Design the fixed outer body of a camera gimbal's pan motor. It hangs under a drone; z = 0 is the seam with the rotating cup, which is 55 mm across, and z runs upward.

From below it receives a stator carrier, 47.95 mm across, whose top comes to z = 18.2, with M2.5 threads facing up at (0, ±21.5). A 44 mm circuit board with flats beside those threads sits on the carrier, and its leads need the space up to z = 29. There a coupling disc, 50.6 mm across, closes the top; its M2.5 screws come down at (0, ±21.5).

A loose locking ring surrounds the upper end and must turn freely. Its bore is 53 mm from z = 20 to 24, and 48.6 mm from there to 29.

Everything below, 2.4 kg, hangs from this body at up to 1.9 g. Dust should stay out. Quantity: 200 a year.

Nearly every surface is round about one axis, so the housing is turned from 6061, and only the upper chamber is milled.

The lower 19.3 mm is 55 mm across, flush with the cup, and its 48 mm bore leaves a 3.5 mm wall round the carrier. A shoulder at 18.2 mm stops the carrier. Above that the outside steps to 52.4 mm and then 48.2 mm, following the locking ring with 0.2 to 0.3 mm all round. Both steps lie 0.7 mm below the ring, so it can drop a little and spin.

The chamber is 45 mm wide, which leaves 1.6 mm of wall at the neck. Two lugs in it carry 2.7 mm holes. Each screw from the coupling disc passes through a lug into the carrier, so two screws clamp all three pieces. They carry 2.4 x 9.81 x 1.9 = 45 N between them, which is little for M2.5.

The part in build123d (millimetres):

```python
"""Pan housing."""

from build123d import *

CLEAR = {2: 2.2, 2.5: 2.7, 3: 3.4, 4: 4.5, 5: 5.5}
LEAD_IN = 0.6
RING_Z = 334
RING_BORE = 48.6
RING_NECK = RING_BORE - 0.4
CARRIER_D = 48
CARRIER_TOP = 18.2
CHAMBER_D, LUG_R, LUG_D = 45, 21.5, 6
LUGS = [(0, -LUG_R), (0, LUG_R)]
PAN_Z = 314
BARREL_D = 55
PAN_END = 29
ORIGIN = [(0, 0)]


def rod(d, low, high, at=ORIGIN, plane=Plane.XY, mode=Mode.ADD):
    with BuildSketch(plane.offset(low), mode=Mode.PRIVATE) as s:
        with Locations(*at):
            Circle(d / 2)
    extrude(s.sketch, high - low, dir=plane.z_dir, mode=mode)


def holes(d, low, high, at=ORIGIN, plane=Plane.XY):
    rod(d, low, high, at, plane, Mode.SUBTRACT)


def lead_in(d, face, toward, at=(0, 0), plane=Plane.XY, wide=LEAD_IN):
    """Chamfers the mouth of a bore that runs from face toward that height."""
    with Locations(plane.location * Pos(*at, face) * Rot(0 if toward > face else 180, 0, 0)):
        Cone(d / 2 + wide, d / 2, wide, align=(Align.CENTER, Align.CENTER, Align.MIN), mode=Mode.SUBTRACT)


def outline(points, plane=Plane.XY, r=0):
    """A face through corners (u, v) or (u, v, radius)."""
    with BuildSketch(plane, mode=Mode.PRIVATE) as s:
        with BuildLine():
            Polyline(*[p[:2] for p in points], close=True)
        make_face()
        for p in points:
            if radius := (p[2] if len(p) > 2 else r):
                fillet(s.vertices().sort_by_distance((*p[:2], 0))[0], radius)
    return s.sketch


def turned(profile, mode=Mode.ADD):
    """Revolves corners (diameter, z) or (diameter, z, radius) about z."""
    revolve(outline([(p[0] / 2, *p[1:]) for p in profile], Plane.XZ), Axis.Z, mode=mode)


def drive_room(end, mouth=0):
    """In a housing: the bore for the stator carrier, then the board's chamber with two screw lugs."""
    holes(CARRIER_D, mouth, CARRIER_TOP)
    lead_in(CARRIER_D, mouth, CARRIER_TOP, wide=0.3)
    with BuildSketch(Plane.XY.offset(CARRIER_TOP), mode=Mode.PRIVATE) as s:
        Circle(CHAMBER_D / 2)
        with Locations(*LUGS):
            Circle(LUG_D / 2, mode=Mode.SUBTRACT)
        fillet([v for v in s.vertices() if abs(v.Y) > LUG_R + 0.1], 3.2)
    extrude(s.sketch, end - CARRIER_TOP, dir=(0, 0, 1), mode=Mode.SUBTRACT)
    holes(CLEAR[2.5], CARRIER_TOP, end, LUGS)


step = RING_Z - PAN_Z - 0.7
with BuildPart() as p:
    turned([(0, 0), (BARREL_D - 0.8, 0), (BARREL_D, 0.4), (BARREL_D, step - 0.5), (BARREL_D - 1, step), (52.4, step), (52.4, step + 4), (RING_NECK, step + 4), (RING_NECK, PAN_END), (0, PAN_END)])
    drive_room(PAN_END)

result = p.part
```
